Background: in a rope descender a swinging cam squeezes the rope's tail against this fixed part. Plan from the cam's axle, heights from the body's floor.

- Shut, the cam's nose runs about (−9.4, −22.6), (−2.8, −21.6), (8, −29), (23, −22.8). Leave 2 mm or more.
- The tail of 10 to 11 mm rope runs through the gap and leaves at the lower right, centred about 8.5 mm high. It must not climb out sideways or meet an edge.
- Pinch: 5.6 kN at that height, pushing towards 233°.
- Body: a step 9 mm high faces the cam along (−21, −22), (−3.5, −32), (−3.5, −55), with a small radius at its root. There is a 5 mm hole in the raised pad at (−17.5, −30) and a 5.1 mm hole in the floor at (1, −36).
- Cover: passes at 17.5 mm; its hinge boss takes a 30 mm radius about (−56, −27.5).
- Wet, gritty rope. 4,000 a year.

The pinch points within about 7° of square to the step's slanting face, so I let the step take it and not the fastener. The lower part of the block bears there on about 17 × 7 mm: 5,600 / 119 = 47 MPa. Its foot is cut back to clear the root radius.

The thrust acts near the top of the step and would tip the block over it. A 5 mm peg under the toe goes 5 mm into the floor and holds that end, and a 5 mm rivet holds the heel on the pad. The rivet's head sinks into a recess above a 4.5 mm ledge.

Gritty rope wears soft metal, so it is 420 stainless, hardened to 42 HRC. The brake face is a run of large curves, 30 and 22 mm, and ends between two cheeks that guide the tail out. That shape suits investment casting, with only seat, peg and holes machined. The top is hollowed to save weight.

The model, in CadQuery:

```python
"""Brake block. Plan from the cam's axle; level 0 lies 21 mm below the body's floor."""

import math

import cadquery as cq

FLOOR = 21
PAD = 30
TOP = 38
DRAFT, CAST_STOCK = 3, 0.4  # of the castings
GAP = 0.3
PLAY = 0.06
STEP = [(-3.5, -55, 0), (-3.5, -32, 3), (-21, -22, 0)]  # backs the brake block
STEP_PLAN = STEP + [(-40, -11.1, 0), (-40, -55, 0)]
# the slanting face bends by 0.1 degrees at (-21, -22): an outline for each side, carried straight on past that bend
STEP_RUNS = [STEP[:2] + [(-38.5, -12, 0), (-38.5, -55, 0)],
             [(-11.5, -55, 0), (-11.5, -27.45, 0), (-40, -11.1, 0), (-40, -55, 0)]]
ROOT_R = 1.5
ROPE = 29.5
BLOCK_PLAN = [(-24.8, -18.8, 0.8), (-21, -17.6, 3), (-12, -22.5, 30), (0, -29.6, 22), (9.7, -31.3, 2.5), (9.7, -35.5, 2),
              (0.5, -42, 3), (-3.4, -42, 1.2), (-15.5, -35.6, 9), (-24, -39.5, 1), (-26.3, -38, 0.8), (-23.4, -29, 30)]
BLOCK_SEAT = [(-30, -15, 0), (-22.5, -18.5, 3), (-10, -28, 0), (-10, -45, 0), (-30, -45, 0)]
BLOCK_CHANNEL = [(-15.5, -23.8, 0.8), (-1.5, -33.5, 5), (-4.2, -47, 1.5), (-17, -47, 1.5), (-16.8, -36.8, 1), (-11.5, -30, 4)]
BLOCK_TOP, CHANNEL_FLOOR, BLOCK_PIN = 37, 33, (-17.5, -30)
LOWER_CHEEK = [(4, -31.5, 0), (11.5, -32, 2), (13.5, -34, 1.5), (1, -41, 0)]
EXIT_SIDE = [(1, 24.3, 2.5), (14, 22.8, 0), (14, 36.6, 0), (1, 35, 2.5)]
EXIT_PLAN = [(-2, -44, 0), (15, -44, 0), (15, -27, 0), (-2, -27, 0), (7, -31.5, 3.5), (2.5, -40.3, 6)]
TOE_PEG, PEG_D, TOE_PEG_END = (1, -36), 5, 16  # keeps the block from tipping over the step
RIVET_PLAY = 0.15
BLOCK_RIVET = dict(d=5, head=7, under=34.5, top=BLOCK_TOP)


def level(z):
    return cq.Workplane("XY", origin=(0, 0, z))


def rounded(corners):
    """A polygon with a radius at each corner."""
    points = [c[:2] for c in corners]
    shape = cq.Sketch().polygon(points + points[:1])
    for x, y, radius in corners:
        if radius:
            shape = shape.vertices(cq.selectors.NearestToPointSelector((x, y, 0))).fillet(radius).reset()
    return shape


def prism(plan, z0, z1, taper=0):
    """A plan drawn at level z0, carried to z1 and narrowing on the way."""
    return level(z0).placeSketch(plan).extrude(z1 - z0, taper=taper)


def pin(at, d, z0=0, z1=50):
    """A round bar between two levels."""
    return level(z0).center(*at).circle(d / 2).extrude(z1 - z0)


def step_plan(play, corners=STEP_PLAN):
    """The step, its corners listed counterclockwise, with play added all round."""
    grown = []
    for before, (x, y, radius), after in zip(corners[-1:] + corners[:-1], corners, corners[1:] + corners[:1]):
        a = math.atan2(y - before[1], x - before[0])
        b = math.atan2(after[1] - y, after[0] - x)
        reach = play / (1 + math.cos(b - a))
        grown.append((x + reach * (math.sin(a) + math.sin(b)),
                      y - reach * (math.cos(a) + math.cos(b)),
                      radius + play if radius else 0))
    return rounded(grown)


def block_casting():
    # the tail leaves between two cheeks
    rope_exit = (
        cq.Workplane("XZ").placeSketch(rounded(EXIT_SIDE)).extrude(50)
        .intersect(prism(rounded(EXIT_PLAN), FLOOR, TOP))
    )
    block = prism(rounded(BLOCK_PLAN), FLOOR + GAP, TOP).faces(">Z").edges().fillet(0.4)
    block = block.union(prism(rounded(LOWER_CHEEK), FLOOR + GAP, ROPE))
    x, y = STEP[-1][:2]
    block = block.cut(level(PAD - CAST_STOCK).center(x - 7.5, y).rect(15, 20).extrude(-10))
    for run in STEP_RUNS:  # clears the step's root
        block = block.cut(prism(step_plan(ROOT_R, run), FLOOR, FLOOR + 2 * ROOT_R, 35))
    return (
        block
        .cut(prism(rounded(BLOCK_SEAT), BLOCK_TOP, TOP))
        .cut(prism(rounded(BLOCK_CHANNEL), TOP + 0.1, CHANNEL_FLOOR, DRAFT))
        .cut(rope_exit)
        .union(pin(TOE_PEG, PEG_D, TOE_PEG_END, FLOOR + GAP))
    )


def riveted(casting, seat, at, rivet):
    """A casting with its seat milled, so that the body takes the rope's thrust, and drilled for its rivet."""
    return (
        casting
        .cut(seat)
        .cut(pin(at, rivet["d"] + RIVET_PLAY))
        .cut(pin(at, rivet["head"] + GAP, rivet["under"], rivet["top"] + 2))
    )


result = riveted(block_casting(), prism(step_plan(PLAY / 2), FLOOR, PAD), BLOCK_PIN, BLOCK_RIVET)
```
